- Large wheel of a servo's second compound gear. Datum: the deck's top face, on the gear's own axis.
- Driven by an 11-tooth steel pinion, module 0.3, 20°, shift +0.45, axis 9.2 mm away, heights 0.95 to 2.85. Reduction 51:11.
- Passes 0.28 N·m to a 10-tooth steel pinion, module 0.4, 25°, shift +0.15. The pinion's lowest 1.9 mm, from height 5.0, has its teeth cut down to 4.3 mm diameter. Full teeth follow.
- A fixed hood, 6.2 mm across, stands on the deck up to 2.8. A 3.5 mm boss continues to 4.9.
- Other gears turn over the wheel's rim from 2.9 and below it up to 0.95.
- About 690 rpm, both ways, greased. 300,000 a year.

The driving pinion is low and the driven one starts above the boss, so the piece becomes a hat: a toothed brim at the bottom and a web at the top.

The brim has 51 teeth and is 1.5 mm thick, from height 1.2 to 2.7, between the gears above and below. At 7.65 mm radius its teeth carry 280 / 7.65 = 37 N, which free-cutting brass takes. The crown is 9.4 mm outside and 7 mm inside, which leaves 0.4 mm round the hood and a 1.2 mm wall.

The web is 1.9 mm thick, the length of the pinion's stub. Its hole is broached to the stub's tooth form, 0.05 mm tight on tips and flanks, so torque passes through ten teeth at about 20 MPa.

All of it comes off one bar: turned, hobbed and broached. The open underside needs only a plain bore.

The part in build123d (millimetres):

```python
"""Second wheel. Hat-shaped: its hollow sits over the deck's hood.

z = 0 is the brim's underside, 1.2 above the deck's top face.
"""

import math
from build123d import *

LEAD_IN = 0.3
WHEEL_2 = (0.3, 51, -0.77, 20, 0.025)
PINION_2 = (0.4, 10, 0.15, 25, 0.02)
STUB_2 = (4.3, 3.5)
STUB_PRESS = 0.05
WHEEL_2_T = 1.5
HAT_D, HAT_H, HAT_ROOM_D, HAT_WEB = 9.4, 5.7, 7, 1.9


def tip_d(gear):
    module, teeth, shift = gear[:3]
    return module * (teeth + 2 + 2 * shift)


def root_d(gear):
    module, teeth, shift = gear[:3]
    return module * (teeth - 2.5 + 2 * shift)


def polar(radius, angle):
    return (radius * math.cos(angle), radius * math.sin(angle))


def flank(gear, inner_d, outer_d, tight):
    """(radius, half the tooth's angle) up the involute, between two diameters."""
    module, teeth, shift, pressure_angle, thinned = gear
    alpha = math.radians(pressure_angle)
    base = module * teeth * math.cos(alpha) / 2
    at_base = (math.pi / 2 + 2 * shift * math.tan(alpha) - (thinned + tight) / module) / teeth + math.tan(alpha) - alpha
    start = max(base, inner_d / 2)
    radii = [start + (outer_d / 2 - start) * k / 2 for k in range(3)]
    return [(r, at_base - math.tan(math.acos(base / r)) + math.acos(base / r)) for r in radii]


def toothed(gear, inner_d=None, outer_d=None, tight=0):
    """The outline of a spur gear, with a tooth on +x."""
    inner_d, outer_d = inner_d or root_d(gear), outer_d or tip_d(gear)
    side, step = flank(gear, inner_d, outer_d, tight), 2 * math.pi / gear[1]
    foot, tip = side[0][1], side[-1][1]
    edges = []
    for k in range(gear[1]):
        mid = k * step
        for way in (-1, 1):
            edges.append(Edge.make_three_point_arc(*[polar(r, mid + way * a) for r, a in side]))
            if side[0][0] > inner_d / 2:
                edges.append(Edge.make_line(polar(inner_d / 2, mid + way * foot), polar(side[0][0], mid + way * foot)))
        edges.append(Edge.make_three_point_arc(*[polar(outer_d / 2, mid + a) for a in (-tip, 0, tip)]))
        edges.append(Edge.make_three_point_arc(*[polar(inner_d / 2, mid + a) for a in (foot, step / 2, step - foot)]))
    face = Face(Wire(edges))
    return face if face.normal_at().Z > 0 else -face


def stub_hole(pinion, stub):
    """The broached hole by which a wheel sits on its pinion, tight on tips and flanks."""
    return toothed(pinion, stub[1], stub[0] - STUB_PRESS, STUB_PRESS)


with BuildPart() as wheel:
    extrude(toothed(WHEEL_2), amount=WHEEL_2_T)
    with BuildSketch():
        Circle(HAT_D / 2)
    extrude(amount=HAT_H)
    chamfer(wheel.edges().group_by(Axis.Z)[-1], LEAD_IN)
    with Locations(Plane.YX):
        CounterSinkHole(HAT_ROOM_D / 2, HAT_ROOM_D / 2 + LEAD_IN, HAT_H - HAT_WEB, 90)
    extrude(stub_hole(PINION_2, STUB_2), amount=HAT_H, mode=Mode.SUBTRACT)

result = wheel.part
```
